- A plate on each rear corner of a forestry carrier holds the pivot of a tilting loader. Two M10 bolts alone would have to carry it; this part gives the plate a third hold, in the end of the bumper tube.
- Datum: the plate's flat inner face, on the bumper's axis.
- The bumper has a plain 30 mm bore, as drawn, and starts 8 mm from the datum.
- The deck's edge passes 16 mm ahead of the axis.
- The plate has a 13.5 mm hole 14 mm behind the axis and 12 mm below it. It reaches 3 mm under the rim of a 30 mm pin, so a weld round the pin stops there.
- The pivot is 54 mm behind the axis and 13 mm below it; the bolts are 65 and 105 mm ahead, at its height.
- The pivot presses down with 4 kN and forward with 8.8 kN.
- The plate goes on from the side, after the frame is welded. Needed: 200 a year.

Taking moments about the middle of the bolts, the spigot carries (4 × 139 + 8.8 × 13)/85 = 7.9 kN upright. If it also takes the whole forward push, that makes 12 kN. A solid S355 pin does that easily: 29.7 mm across, it sees about 17 MPa in shear.

The diameter comes from the bore. With 0.3 mm of play it slides into a tube that is not machined inside, and it still clears the deck's edge by about 1 mm.

It is 90 mm long. The first 8 mm cross the gap and 82 mm sit in the tube, which keeps the plate square and spreads the load along the wall. It is turned from bar with a 1 mm chamfer on the free end, to lead it in, and a 5 mm chamfer at the plate's end, for the weld.

The load on the weld sets the larger chamfer. One of 1 mm would take only a 1 mm weld, about 80 mm² without the stretch at the plate's hole, so 12 kN would mean 150 MPa in shear, and the 8 mm gap would add as much in bending. That is too much for so thin a weld under a load that comes and goes, and the deck's edge leaves no room for a fillet outside the pin. So the weld fills the 5 mm chamfer and is ground flush with the pin, and it ends 3 mm short of the tube. It sees about 35 MPa in shear and 46 MPa in bending.

CAD program (CadQuery, mm):

```python
"""Pivot spigot."""

import cadquery as cq

SPIGOT = (29.7, 90)
WELD_CHAMFER = 5  # at the plate's end; the weld fills it and is ground flush

result = (
    cq.Workplane("XY")
    .circle(SPIGOT[0] / 2)
    .extrude(SPIGOT[1])
    .faces("<Z")
    .edges()
    .chamfer(WELD_CHAMFER)
    .faces(">Z")
    .edges()
    .chamfer(1)
)
```
